- Closes one cheek of a robot's forearm, holds the wrist gear still and carries its belt-driven input shaft. z runs outward from the wrist centre.
- Cheek: outer face at z 41, bore 70.03; six M3 threads on a 76 circle at 45°, 90°, 135°, 225°, 270°, 315°.
- Gear: 70 mm ring, centred by the cheek, back face at z 38, bore 34, eight M3 threads on a 64 circle from 22.5°. Its wave generator ends at z 23. A 37 × 1 O-ring in its back face seals against the cap, inside the screws.
- Shaft: 6 mm, in two 13 × 5 bearings from z 23 (bonded) and z 38 (sliding, on a 1 mm wave spring); seal 11 × 4 between them.
- The belt leaves toward 172.5°, from z 46 outward, and pulls with about 100 N.
- A cover's screw boss stands at 0°, radius 40.
- Gear reaction 28 Nm; M3 preload 2.7 kN. Grease inside, dry belt outside.
- 500 a year.

The shaft must run true to the gear, not to the cheek. So the cap is centred by a 33.97 mm pilot in the gear's 34 mm bore, while its plug of 69.5 mm lies loose in the cheek. Pilot and inner bearing seat are turned in one chucking, from 6061-T6.

A sleeve 22 mm across reaches inward to z 23, inside the gear. That puts the bearings 15 mm apart without making the forearm wider. The inner seat is 13.02 mm, for a bond; the outer one, 13.01 mm, lets its bearing slide. The seal between them keeps grease off the belt, and the gear's O-ring keeps it from the screw holes.

The 82 mm flange is 3 mm thick. Its six screws hold 6 × 2700 × 0.15 × 0.038 = 92 Nm by friction of 0.15, against 28 Nm. None stands under the belt, and the gear's eight screw heads are sunk 2.4 mm. A round notch in the rim clears the cover's boss.

The part in FreeCAD (millimetres):

```python
"""Input cap."""

import math

import FreeCAD as App
import Part
from FreeCAD import Vector

Z, ORIGIN = Vector(0, 0, 1), Vector(0, 0, 0)
CLEAR = {2: 2.4, 3: 3.4, 4: 4.5, 5: 5.5, 6: 6.6, 8: 9}  # ISO 273 medium
BEARINGS = {"6806": (30, 33.8, 42, 7), "6805": (25, 28.8, 37, 7), "686": (6, 8.2, 13, 5)}  # with non-contact seals: bore, inner ring, outside, width
WAVE_SPRINGS = {"6805": (32.5, 36.5, 1.5, 2.8, 60), "686": (10.4, 12.7, 1, 1.7, 15)}  # bore, outside, fitted and free height, newtons
FINE = 0.03
LEAD_IN = 0.5


def circle_of(angles, diameter, centre=ORIGIN, first=0):
    """Points on a pitch circle about z, from a count or a list of angles."""
    angles = [first + 360 * k / angles for k in range(angles)] if isinstance(angles, int) else angles
    return [centre + Vector(math.cos(math.radians(a)), math.sin(math.radians(a)), 0) * (diameter / 2) for a in angles]


BONDED, FLOATING = ({name: size[2] + play for name, size in BEARINGS.items()} for play in (0.02, 0.01))
SEAL_W = 4
SEAL_SEAT = SEAL_W + 1

SIDE_Y = 41
J5_GEAR_D = 70
CAP_T = 3
CAP_RIM = 6
CAP_CIRCLES, CAP_ANGLES = (76, 62), (45, 90, 135, 225, 270, 315)  # input cap and bearing cap: no screw stands under a belt
J5_BACK = 38
J5_WAVE_D = 34
J5_GEAR_CIRCLE = 64
J5_SCREWS = 8
SPINDLE_SEAL = 11
J5_BEARINGS = (23, 38)
CAP_TOP, SPINDLE_BEARING_W = SIDE_Y + CAP_T, BEARINGS["686"][3]


def spindle_bore(bearings, proud=0):
    """From within: the seats of the bonded bearing, the shaft seal, the wave spring and the floating bearing."""
    (inner, outer), bonded, floating = bearings, BONDED["686"], FLOATING["686"]
    shoulder, spring = inner + SPINDLE_BEARING_W, outer - WAVE_SPRINGS["686"][2]
    return [(bonded, inner, 0.3), (bonded, shoulder), (SPINDLE_SEAL, shoulder), (SPINDLE_SEAL, shoulder + 0.5), (9.5, shoulder + 0.5), (9.5, spring - SEAL_SEAT),
            (SPINDLE_SEAL, spring - SEAL_SEAT), (SPINDLE_SEAL, spring, 0.2), (floating, spring), (floating, outer + SPINDLE_BEARING_W + proud, 0.3)]


INPUT_CAP_D = CAP_CIRCLES[0] + CAP_RIM
INPUT_CAP = [(INPUT_CAP_D, CAP_TOP, LEAD_IN), (INPUT_CAP_D, SIDE_Y), (J5_GEAR_D - 0.5, SIDE_Y), (J5_GEAR_D - 0.5, J5_BACK, LEAD_IN), (J5_WAVE_D - FINE, J5_BACK),
             (J5_WAVE_D - FINE, J5_BACK - 2.5, LEAD_IN), (22, J5_BACK - 2.5), (22, J5_BEARINGS[0], LEAD_IN), *spindle_bore(J5_BEARINGS, 1)]
CAP_NOTCH = 41.5, 14, CAP_T + 0.5  # for the boss of the cover's end screw: centre, diameter, depth
INPUT_CAP_BOLTS = circle_of(CAP_ANGLES, CAP_CIRCLES[0], Z * CAP_TOP)
CAP_GEAR_BOLTS = circle_of(J5_SCREWS, J5_GEAR_CIRCLE, Z * CAP_TOP, first=22.5)


def corners(section):
    """The corners of a half section in the xz plane, with its chamfers cut."""
    points, out = [Vector(p[0] / 2, 0, p[1]) for p in section], []
    for k, (here, given) in enumerate(zip(points, section)):
        near = [points[k - 1], points[(k + 1) % len(points)]]
        out += [here + (p - here).normalize() * given[2] for p in near] if len(given) > 2 else [here]
    return out


def half(section):
    """The face of a half section, to revolve about z."""
    points = corners(section)
    return Part.Face(Part.makePolygon(points + [points[0]]))


def drill(spots, d, depth, head=None):
    """The cutters of like through holes, drilled down from spots. head: a counterbore's diameter and depth."""
    cutters = []
    for p in spots:
        cutters.append(Part.makeCylinder(d / 2, depth + 1, p - Z * (depth + 0.5)))
        if head:
            cutters.append(Part.makeCylinder(head[0] / 2, head[1] + 0.5, p - Z * head[1]))
    return cutters


part = half(INPUT_CAP).revolve(ORIGIN, Z, 360)
notch = Part.makeCylinder(CAP_NOTCH[1] / 2, CAP_NOTCH[2] + 1, Vector(CAP_NOTCH[0], 0, CAP_TOP - CAP_NOTCH[2]))
part = part.cut(notch)
part = part.cut(drill(INPUT_CAP_BOLTS, CLEAR[3], CAP_T))
part = part.cut(drill(CAP_GEAR_BOLTS, CLEAR[3], CAP_TOP - J5_BACK, head=(6, 2.4)))

result = part
Part.show(result)
```
